- Closes one end of an upright air receiver; the same piece serves top and bottom.
- Joins a shell of 762 mm bore and 4.5 mm wall. The closing weld can be reached from outside only.
- At the centre it takes a threaded spud with a 35 mm pilot and a 52 mm rim that seats on the outside. At the bottom this is the drain.
- The bottom one rests on a support ring of 270 mm inner and 280 mm outer radius, carrying 11.6 kN when full of water.
- May stand up to 270 mm beyond the shell's edge.
- 8.6 bar inside, tested at 13 bar, to ASME VIII-1 without radiography.
- Wet air up to 90 °C, 1 mm allowed for corrosion.
- 800 a year.

A flat end would need about 35 mm of plate, so the head is dished 2:1: crown radius 686 mm, knuckle 130 mm, depth 190 mm. In P355 it needs 0.86 × 764 / (2 × 138 × 0.85) = 2.8 mm plus 1 mm for corrosion. A 5 mm blank leaves 1.2 mm for thinning.

It is spun, which suits 800 a year without a press die. The blank is clamped through the centre hole, 35.8 mm across, which later takes the spud's pilot.

The weld's root cannot be reached from inside, so the rim backs it. After a 35 mm straight part the rim steps inward. The shell's edge stops on that step and leaves a groove about 12.5 mm wide for the weld. The lip beyond leans in by 10°, with 2.1 mm of play a side at its tip, so it finds the bore and pulls it round.

The model, in build123d:

```python
"""Head, drawn as the bottom one, rim up: z = 0 is the inside of the crown, and the shell's edge comes at z = 237.1."""

from math import acos, asin, degrees
from build123d import *

BORE = 762
R_IN = BORE / 2
HEAD_T = 5
CROWN_R, KNUCKLE_R, STRAIGHT = 0.9 * BORE, 0.17 * BORE, 35
CROWN_ARC = degrees(asin((R_IN - KNUCKLE_R) / (CROWN_R - KNUCKLE_R)))
LIP_L, LIP_PLAY, JOGGLE_R = 10, 0.5, 10  # the stepped rim centres the head and backs the girth weld
LIP_LEAD = 10  # the lip leans in by this angle, so that it finds the shell and rounds it
JOGGLE_ARC = degrees(acos(1 - (HEAD_T + LIP_PLAY) / (2 * JOGGLE_R + HEAD_T)))
PILOT_D = 35
FIT_UP = 0.4  # the centre hole's radius over that of the spud's pilot
CROWN_HOLE = PILOT_D + 2 * FIT_UP


def head_line(out):
    """The head's meridian from crown to rim, so far outside its inner face."""
    with BuildLine() as line:
        edge = JernArc((0, -out), (1, 0), CROWN_R + out, CROWN_ARC)
        edge = JernArc(edge @ 1, edge % 1, KNUCKLE_R + out, 90 - CROWN_ARC)
        edge = PolarLine(edge @ 1, STRAIGHT, 90)
        edge = JernArc(edge @ 1, edge % 1, JOGGLE_R + out, JOGGLE_ARC)
        edge = JernArc(edge @ 1, edge % 1, JOGGLE_R + HEAD_T - out, LIP_LEAD - JOGGLE_ARC)
        PolarLine(edge @ 1, LIP_L, 90 + LIP_LEAD)
    return line.wire()


inner, outer = head_line(0), head_line(HEAD_T)
with BuildPart() as head:
    with BuildSketch(Plane.XZ):
        with BuildLine():
            add([inner, outer])
            Line(inner @ 0, outer @ 0)
            Line(inner @ 1, outer @ 1)
        make_face()
    revolve()
    Hole(CROWN_HOLE / 2)

result = head.part
```
